A web closes the rear of each tail half on an unmanned aircraft and locates the hinges of two rudders, which turn about a common line with a nose radius of 10.5 mm. Measured from the panel's lower end, the web spans 656 mm, and six hinge tongues, 5 mm thick and 9 mm high, pass through it at 19.5, 167.5, 307.5, 347.5, 495.5 and 635.5 mm, centred between two 1.5 mm skins whose inner faces lie about 23 mm apart where the web stands. Each tongue brings some 12 N of air load; 24 webs are needed a year.

The web's main task is to put six hinges on one line, since a bent line would make the rudders bind. Slots cut by laser in a single strip do that better than separate blocks. The load is slight, so 4 mm birch plywood is enough, and its edges glue well to the skins.

Each slot is 5.3 x 9.3 mm: 0.3 mm more than the tongue, for glue and a little adjustment on the jig. About 7 mm of wood remains above and below.

The web stands with its rear face 13 mm ahead of the hinge line. With the rudders' 10.5 mm noses that leaves a 2.5 mm gap. The skins are almost equally far apart along the whole panel at this place, so the strip has one height and straight edges. It needs no bevel: its height is taken where the skins are closest.

CAD program (FreeCAD, mm):

```python
"""Tail web. x runs up the panel, whose lower end lies at x = 106; y = 0 is midway between the skins."""

import math
import FreeCAD as App
import Part
from FreeCAD import Vector

BOND = 0.1


class TAIL:  # NACA 0014
    y0, y1 = 106, 762
    le0, le1 = 3340, 3429
    te, cut = 3675, 3591
    z, top, bottom = 0, 12.5, -12.5
    thick, camber = 0.14, 0
    hinge, hinge_z, nose = 3597, 0, 10.5


SKIN = 1.5
RIB, WEB, WEB_GAP = 6, 4, 2.5  # plywood ribs, rear spar web, its gap to the moving surface
LOWER_RUDDER_HINGES = (120, 268, 408)
UPPER_RUDDER_HINGES = (448, 596, 736)
TONGUE = 5


def aerofoil(u, chord, thick, camber, face):
    """Height of the upper (1) or lower (-1) face of a four-digit NACA section, at the share u of its chord."""
    half = 5 * thick * (0.2969 * math.sqrt(u) - 0.126 * u - 0.3516 * u ** 2 + 0.2843 * u ** 3 - 0.1015 * u ** 4)
    line = camber * ((0.8 * u - u * u) / 0.16 if u < 0.4 else (0.2 + 0.8 * u - u * u) / 0.36)
    return chord * (line + face * half)


def panel_point(panel, y, t, face, inset=0):
    """x and z on a skin; t runs from 0 at the leading edge to 1 at the cove."""
    def on_rib(le, t):
        chord, reach = panel.te - le, panel.cut - le
        height = lambda u: panel.z + aerofoil(u * reach / chord, chord, panel.thick, panel.camber, face)
        return Vector(le + reach * t * t, height(t * t) + ((panel.top if face > 0 else panel.bottom) - height(1)) * t ** 4, 0)

    def inside(le):
        way = on_rib(le, t + 0.001) - on_rib(le, t - 0.001)
        way.normalize()
        return on_rib(le, t) + Vector(way.y, -way.x, 0) * (face * inset)

    share = (abs(y) - panel.y0) / (panel.y1 - panel.y0)
    point = inside(panel.le0) * (1 - share) + inside(panel.le1) * share
    return point.x, point.y


def panel_z(panel, x, y, face, inset=0):
    low, high = 0.002, 0.9999
    for _ in range(24):
        middle = (low + high) / 2
        low, high = (middle, high) if panel_point(panel, y, middle, face, inset)[0] < x else (low, middle)
    return panel_point(panel, y, middle, face, inset)[1]


def window(y, z, width, height, radius):
    depth = WEB + 2
    hole = Part.makeBox(width, height, depth, Vector(y - width / 2, z - height / 2, -depth / 2))
    corners = [e for e in hole.Edges if e.BoundBox.ZLength > depth / 2]
    return hole.makeFillet(radius, corners)


TAIL_STATIONS = (TAIL.y0, TAIL.y1)


def web_x(panel):
    """The rear spar web's front face."""
    return panel.hinge - panel.nose - WEB_GAP - WEB


def square_hole(x, z, size):
    return window(x, z, size[0] + 0.3, size[1] + 0.3, 0.1)


def tongue_y(hinge):
    """A hinge tongue lies against the outboard face of its rib; the first and the fourth here have no rib."""
    return hinge + (RIB + TONGUE) / 2


def tongue_height(panel):
    return round(panel.nose * 0.9)


def rear_web(panel, start, end, tongues):
    x = web_x(panel) + WEB
    top, bottom = (face * min(face * panel_z(panel, at, y, face, SKIN + BOND) for y in (abs(start), end) for at in (x - WEB, x)) for face in (1, -1))
    web = Part.makeBox(end - start, top - bottom, WEB, Vector(start, bottom, -WEB / 2))
    return web.cut([square_hole(y, panel.hinge_z, (TONGUE, tongue_height(panel))) for y in tongues])


result = rear_web(TAIL, *TAIL_STATIONS, [tongue_y(y) for y in LOWER_RUDDER_HINGES + UPPER_RUDDER_HINGES])
Part.show(result)
```
